This piece ties an air-driven panel clamp to the press tooling. Take the cylinder axis on the front face as datum, y across and z up.

In front sits the clamp's cylinder, 44 x 46 mm. It has M6 threads, 14 deep, at y/z 16/18 and -16/-18, and a 4 mm dowel standing out 4 mm at 16/-18. A round pilot, 19.94 mm in diameter and 3 mm proud, stands on the axis. It belongs to the cylinder's loose end plug, which has a 32 mm collar and is held in by this piece alone: air at up to 7 bar on its 29 mm bore pushes it rearward with 460 N.

Behind is the flat tooling face. Four M8 bolts come through it from the rear, at y ±34 and z ±20.5, and two 6 mm dowels at y ±34, z 0. An air elbow stands in front of one bolt position, so no key gets in from that side.

The panel swings 150 N in any direction, 234 mm ahead of the front face, and a snag can pull 890 N forward. Oil and -30 to +80 C. We build 300 a year.

Since the M8 bolts arrive from behind, the flange itself carries their threads. I mill it from 6061 plate, 85 x 55 x 19 mm, which leaves 7 mm from the bolt centres to the nearest edge.

The payload's moment at the rear face is 150 x 253 mm = 38 N m. Tipping over the 55 mm height, it puts about 38,000/48/2 = 400 N on each of two bolts. The threads are 12 mm long, one and a half diameters; a 12 mm counterbore takes up the 7 mm in front of them.

The two M6 screws into the cylinder go in from the rear. Their counterbores are 6.5 mm deep, so the 6 mm heads stay below the tooling face and 12.5 mm of metal remains under them.

A 20 mm recess, 3.5 deep, takes the pilot without bottoming. The plug's collar bears on the face round it, and the two M6 screws share the air's 460 N, 230 N each. The small dowel gets a slip hole, and the tooling's dowels get 6 mm reamed holes, 9 deep.

The part in FreeCAD (millimetres):

```python
"""Flange. Origin: the middle of its front face. It sits on two dowels of the tooling and is bolted from behind with four M8, clear of the elbows."""

from math import radians, tan
import FreeCAD as App
import Part
from FreeCAD import Vector

M6, M8 = 6, 8
CLEAR = {M6: 6.6}
COUNTERBORE = {M6: 11}
LEAD = 0.5  # lead-in of seats and spigots
SMALL_LEAD = 0.3  # lead-in of pins and tapped holes
DRILL_POINT = 140
CORNER_Y, CORNER_Z = 16, 18
CORNER_SCREWS = [(CORNER_Y, CORNER_Z), (-CORNER_Y, -CORNER_Z)]
DOWEL_AT = (CORNER_Y, -CORNER_Z)
DOWEL_REAM = 6.5
DOWEL_DRILL = 8
DOWEL_PILOT_D = 3.8
DOWEL_SLIP_D = 4.05
PILOT_D = 20
PILOT_RECESS = 3.5
FLANGE_W, FLANGE_H, FLANGE_T = 85, 55, 19
MOUNT_Y, MOUNT_Z, MOUNT_SINK_D = 68, 41, 12
MOUNT_SINK, HEAD_SINK = 7, 6.5  # counterbore depths
LOCATOR_D, LOCATOR_REAM, LOCATOR_PILOT_D, LOCATOR_DRILL = 6, 9, 5.8, 11  # H7, for the tooling's two ISO 8734 dowels
MOUNT_HOLES = [(i * MOUNT_Y / 2, k * MOUNT_Z / 2) for i, k in ((1, 1), (-1, 1), (-1, -1), (1, -1))]
LOCATORS = [(way * MOUNT_Y / 2, 0) for way in (1, -1)]


def on_rear(room, x, *places):
    turn = App.Rotation(Vector(0, 1, 0), 90)
    return [room.transformed(App.Placement(Vector(x, y, z), turn).toMatrix()) for y, z in places]


def on_front(room, x, *places):
    turn = App.Rotation(Vector(0, 1, 0), -90)
    return [room.transformed(App.Placement(Vector(x, y, z), turn).toMatrix()) for y, z in places]


def hole(*steps, lead=0, point=False):
    """The room of a hole that goes down from z = 0 in steps of (diameter, depth)."""
    down = Vector(0, 0, -1)
    sections, top = [], 0
    for d, depth in steps:
        if lead and not top:
            sections.append(Part.makeCone(d / 2 + lead, d / 2, lead, Vector(0, 0, 0), down))
            top = lead
        sections.append(Part.makeCylinder(d / 2, depth - top, Vector(0, 0, -top), down))
        top = depth
    if point:
        sections.append(Part.makeCone(d / 2, 0, d / 2 / tan(radians(DRILL_POINT / 2)), Vector(0, 0, -top), down))
    return sections[0].multiFuse(sections[1:])


def tapped(d, depth):
    return hole((d, depth), lead=SMALL_LEAD)


def counterbored(d, sink, depth):
    return hole((COUNTERBORE[d], sink), (CLEAR[d], depth))


def dowel_hole(d):
    return hole((d, DOWEL_REAM), (DOWEL_PILOT_D, DOWEL_DRILL), lead=SMALL_LEAD, point=True)


flange = Part.makeBox(FLANGE_T, FLANGE_W, FLANGE_H, Vector(0, -FLANGE_W / 2, -FLANGE_H / 2))

rooms = on_front(hole((MOUNT_SINK_D, MOUNT_SINK), lead=SMALL_LEAD), 0, *MOUNT_HOLES)
rooms += on_rear(tapped(M8, FLANGE_T - MOUNT_SINK), FLANGE_T, *MOUNT_HOLES)
locator = hole((LOCATOR_D, LOCATOR_REAM), (LOCATOR_PILOT_D, LOCATOR_DRILL), lead=SMALL_LEAD, point=True)
rooms += on_rear(locator, FLANGE_T, *LOCATORS)
rooms += on_rear(counterbored(M6, HEAD_SINK, FLANGE_T), FLANGE_T, *CORNER_SCREWS)
rooms += on_front(hole((PILOT_D, PILOT_RECESS), lead=LEAD), 0, (0, 0))
rooms += on_front(dowel_hole(DOWEL_SLIP_D), 0, DOWEL_AT)

for room in rooms:
    flange = flange.cut(room)

result = flange
Part.show(result)
```
